Please close the underside of a bench machine's cabinet, so that live parts are reached only with a tool while the motor still gets air. The datum is the cabinet's centre, with x to the right and y to the back.

The sheet lies under the frame's rails. These have flush M4 threads at x ±100, y −123 and 147, and at x ±280.25, y ±150. Rubber feet 36 mm across stand under the 50 mm wide side rails at x ±280.25, y ±185; the sheet must come off over them.

The cabinet's side walls are 612.5 mm apart inside, its front and rear panels 471 mm. The panels' lower laps pass 2.5 mm below the rails. An earth wire with an M6 ring lug ends just above the sheet at x 175, y −180.

The motor lies along x from −198 to 47, at y 12, and comes within 3 mm of the rails' underside level. Motor and inverter shed an estimated 150 W. Expect 10 to 40 °C and a wet bench. Volume: 120 a year.

Rails already stand where this part needs support, so it can stay a flat sheet without folds: 1 mm DC01, laser-cut and powder coated against the wet bench. At 610.5 × 466 mm it clears the side walls by 1 mm and the panels by 2.5 mm. Its thickness leaves 1.5 mm above the panels' laps.

The air enters directly under the motor, through two rows of 14 slots, each 60 × 5 mm. Together they open about 28 × 295 = 8,260 mm². A slot 5 mm wide keeps fingers out, and 11 mm of steel stays between neighbours.

Four 38 mm holes pass the 36 mm feet with 1 mm all round, so the sheet comes off without unscrewing them. The side rails cover these holes from above, so they open no way into the cabinet. Eight 4.5 mm holes take the M4 screws.

Through the powder coat the sheet's screws make no sure earth: with them alone, a loose live wire could make the whole underside live. So an M6 × 20 weld stud on its upper face at x 175, y −180 takes the earth wire. It is welded on by capacitor discharge, which suits 1 mm sheet, before coating and masked, so that the lug meets bare metal. A serrated washer under the lug and a nut above keep it tight.

CAD program (CadQuery, mm):

```python
"""Floor sheet."""

import cadquery as cq

M4_CLEAR = 4.5
RIVET_HEAD = 1
STUD_D, STUD_L, STUD_FLANGE_D, STUD_FLANGE = 6, 20, 7.5, 1  # weld stud ISO 13918 PT M6
CASE_W = 620
SHEET = 1.5  # thickness of the cabinet's walls and panels
AXIS_Y = 12
LAP_PLAY = 0.75  # each side, for powder and bending; the panels hang on the cover by their top laps
COVER_X = CASE_W / 2 - SHEET - LAP_PLAY
COVER_D = 467
VENT_W = 5
SIDE_RAIL_W = 50
SIDE_RAIL_X = COVER_X - SHEET - RIVET_HEAD - SIDE_RAIL_W / 2  # the cover touches only a nut's head
POST_Y = 135
FOOT_Y = (-185, 185)
FOOT_HOLE = 38
FLOOR_W, FLOOR_D, FLOOR_T = 2 * COVER_X - 5, COVER_D - 1, 1
FLOOR_R = 3
FLOOR_VENT_X, FLOOR_VENT_L, FLOOR_VENTS = -90, 60, (16, 80, 14, 2)
FLOOR_EARTH_AT = (175, -180)
FLOOR_SCREW_X, FLOOR_SCREW_Y = (-100, 100), (-150, 150)
FLOOR_SCREWS = ([(x, AXIS_Y + side * POST_Y) for side in (-1, 1) for x in FLOOR_SCREW_X]
                + [(side * SIDE_RAIL_X, y) for side in (-1, 1) for y in FLOOR_SCREW_Y])


vents = (  # air for the motor
    cq.Workplane("XY", origin=(FLOOR_VENT_X, AXIS_Y, 0))
    .rarray(*FLOOR_VENTS)
    .slot2D(FLOOR_VENT_L, VENT_W, 90)
    .extrude(FLOOR_T)
)

earth_stud = (  # welded on before coating, and masked
    cq.Workplane("XY", origin=(*FLOOR_EARTH_AT, FLOOR_T))
    .circle(STUD_FLANGE_D / 2)
    .extrude(STUD_FLANGE)
    .faces(">Z")
    .workplane()
    .circle(STUD_D / 2)
    .extrude(STUD_L - STUD_FLANGE)
)

floor = (
    cq.Workplane("XY")
    .box(FLOOR_W, FLOOR_D, FLOOR_T, centered=(True, True, False))
    .edges("|Z")
    .fillet(FLOOR_R)
    .cut(vents)
    .faces(">Z")
    .workplane(origin=(0, 0, FLOOR_T))
    .pushPoints([(side * SIDE_RAIL_X, y) for side in (-1, 1) for y in FOOT_Y])
    .hole(FOOT_HOLE)
    .faces(">Z")
    .workplane(origin=(0, 0, FLOOR_T))
    .pushPoints(FLOOR_SCREWS)
    .hole(M4_CLEAR)
    .union(earth_stud)
)

result = floor
```
